Two of these align a vise base with the T-slot of a milling table. Each sits in a keyway under the base, 18 mm wide and 5 mm deep, and reaches down into the table's 18 mm slot, which is built to ISO 299. Datum is the keyway's floor.

An M6 × 16 cap screw from below holds the key. Its head is 10 mm across and 6 high, and must not stand out of the key. The tapped hole has 14.5 mm of thread from the keyway's floor.

The keys stand 224 mm apart. A 3 kN cutting force acting 120 mm from the vise's centre puts about 3 kN sideways on one key if the hold-down bolts slip. The base is lifted on and off the table often, among chips. Quantity: 6,000 a year.

The fit across the slot matters most, so the key is 17.98 mm wide. It is 10 mm high, half in the base and half in the table, and 25 mm long. With a 1 mm lead-in taken off, about 4 mm of flank bears in the table: 3,000 N over 25 × 4 mm is 30 N/mm².

I saw slices from 25 × 10 mm C45 flat bar. The sawn faces become the two flanks, which are ground parallel after hardening, so they resist wear from chips and repeated fitting. The lower long edges carry the lead-in, so the key finds the slot.

An 11 mm counterbore leaves 3.5 mm under the screw head. The head then sits 0.5 mm below the surface, and the screw reaches 12.5 mm into the base.

CAD program (build123d, mm):

```python
"""Table key, drawn upside down: z = 0 is the keyway's floor, and +Z points down into the table."""

from build123d import *

KEYWAY_W = 18
TABLE_KEY_L = 25
TABLE_KEY_H = 10
TABLE_KEY_PLAY = 0.02
TABLE_KEY_SEAT = 3.5
TABLE_KEY_LEAD = 1
UP = (Align.CENTER, Align.CENTER, Align.MIN)


def level(shape, z):
    return shape.edges().filter_by(lambda e: abs(e.bounding_box().min.Z - z) + abs(e.bounding_box().max.Z - z) < 0.01)


with BuildPart() as key:
    Box(TABLE_KEY_L, KEYWAY_W - TABLE_KEY_PLAY, TABLE_KEY_H, align=UP)
    chamfer(level(key, TABLE_KEY_H).filter_by(Axis.X), TABLE_KEY_LEAD)
    with Locations((0, 0, TABLE_KEY_H)):
        CounterBoreHole(3.3, 5.5, TABLE_KEY_H - TABLE_KEY_SEAT)

result = key.part
```
